A robotic pool cleaner sucks water and dirt through a slot in its flat belly, 130 mm across the machine and 32 mm fore and aft, and this part has to bring the suction nearer to the pool floor without catching when the machine rides over a ledge or a drain cover. Measured from the slot's centre, the belly plate is 3 mm thick and 12 mm above the floor, it has six 5 mm holes at x = 0 and ±60 mm, y = ±25.5 mm, and a fixed skid 11 mm across stands at y = 49 mm. About 11 m³/h flows in, chlorinated or salted, and 60,000 parts a year are fitted by hand without glue.

The part must hang low and still give way, so it is soft: EPDM, which stands pool chemicals, pressed in a mould. A 2 mm flange of 170 × 66 mm lies on the belly and stops short of the skid. Its opening is 1 mm larger all round than the slot, so it never overhangs the flow.

A rim 0.6 mm thick at its root and 0.4 mm at its edge reaches 5 mm below the belly and leaves 7 mm to the floor. The water then enters under it through about 460 × 7 = 3,200 mm², and through its slits and open corners by another 180 mm², at 0.9 m/s, along a line well outside the slot. Eight slits in front and eight behind, 1.5 mm wide, split the rim over its full 3 mm below the flange into tabs that fold over a ledge. In rubber of about 3 MPa, a tab 18.5 mm wide gives way at about 0.3 N, and the whole front row at about 2.3 N. A rim 1.6 mm thick, slit over its lower 2 mm only, would take some 9 N to push a single tab aside by its own length. That is as much as the whole machine weighs under water (0.9 kg), so such a rim could catch on a drain cover. The corners are left open, as a round would stiffen the tabs beside it; the sides, which a ledge meets end-on, buckle at about 0.2 N. The suction at the rim, about 0.4 kPa, bends a tab inward by only 0.1 mm.

Six studs of 4.9 mm with tapered 6.2 mm heads are wetted and pushed up through the holes with a blunt 4 mm pin, as they have no tails to pull on. Being rubber, they also strip out of the mould without slides.

The model, in FreeCAD:

```python
"""Intake skirt. z = 0 is the pool floor, and the slot's centre lies at x = 0, y = -4."""

import math
import FreeCAD as App
import Part
from FreeCAD import Vector

UP = Vector(0, 0, 1)
TUB_WALL = 3
BELLY = 12
INTAKE, INTAKE_Y, SKIRT_DEPTH = (130, 32), -4, 5
SKIRT_STUDS = [(x, INTAKE_Y + y) for x in (-60, 0, 60) for y in (-25.5, 25.5)]


def lean(length, draft):
    return abs(length) * math.tan(math.radians(draft))


def outline(size, radius, z, grow=0):
    """A closed wire round the slot's centre, with rounded corners, grown outward."""
    u, v = size[0] / 2 - radius, size[1] / 2 - radius
    arcs = []
    for k, (x, y) in enumerate([(u, v), (-u, v), (-u, -v), (u, -v)]):
        circle = Part.Circle(Vector(x, INTAKE_Y + y, z), UP, radius + grow)
        arcs.append(Part.ArcOfCircle(circle, k * math.pi / 2, (k + 1) * math.pi / 2))
    edges = []
    for here, there in zip(arcs, arcs[1:] + arcs[:1]):
        edges.append(here.toShape())
        edges.append(Part.LineSegment(here.EndPoint, there.StartPoint).toShape())
    return Part.Wire(edges)


def prism(z, size, radius, length, draft=0, grow=0):
    """An outline drawn along z (downward, if length is negative), which narrows by the draft."""
    start = outline(size, radius, z, grow)
    if not draft:
        return Part.Face(start).extrude(UP * length)
    end = outline(size, radius, z + length, grow - lean(length, draft))
    return Part.makeLoft([start, end], True, True)


def block(size, x, y, z, height):
    return Part.makeBox(size[0], size[1], height, Vector(x - size[0] / 2, y - size[1] / 2, z))


def stud(x, y, z, grip):
    """A rubber stud, pushed through a wall."""
    shank = Part.makeCylinder(4.9 / 2, grip + 0.5, Vector(x, y, z - 0.5))
    head = Part.makeCone(6.2 / 2, 6.2 / 2 - lean(3.5, 25), 3.5, Vector(x, y, z + grip))
    return shank.fuse(head)


size = (INTAKE[0] + 40, INTAKE[1] + 34)
skirt = prism(BELLY, size, 6, -SKIRT_DEPTH, 2)
# The rim is 0.6 thick at its root and 0.4 at its edge, so that its tabs fold over a ledge
skirt = skirt.cut(prism(BELLY - 2, size, 6, -7, -2, -0.7))
skirt = skirt.cut(prism(BELLY, INTAKE, 3, -3, grow=1))
# Slits up to the flange, and open corners, where a round would stiffen the tabs
slits = [block((1.5, 80), 20 * k + 10, INTAKE_Y, BELLY - 8, 6) for k in range(-4, 4)]
corners = [block((13, 13), x, INTAKE_Y + y, BELLY - 8, 6) for x in (-size[0] / 2, size[0] / 2) for y in (-size[1] / 2, size[1] / 2)]
skirt = skirt.cut(slits + corners)
skirt = skirt.fuse([stud(x, y, BELLY, TUB_WALL) for x, y in SKIRT_STUDS])

result = skirt.removeSplitter()
Part.show(result)
```
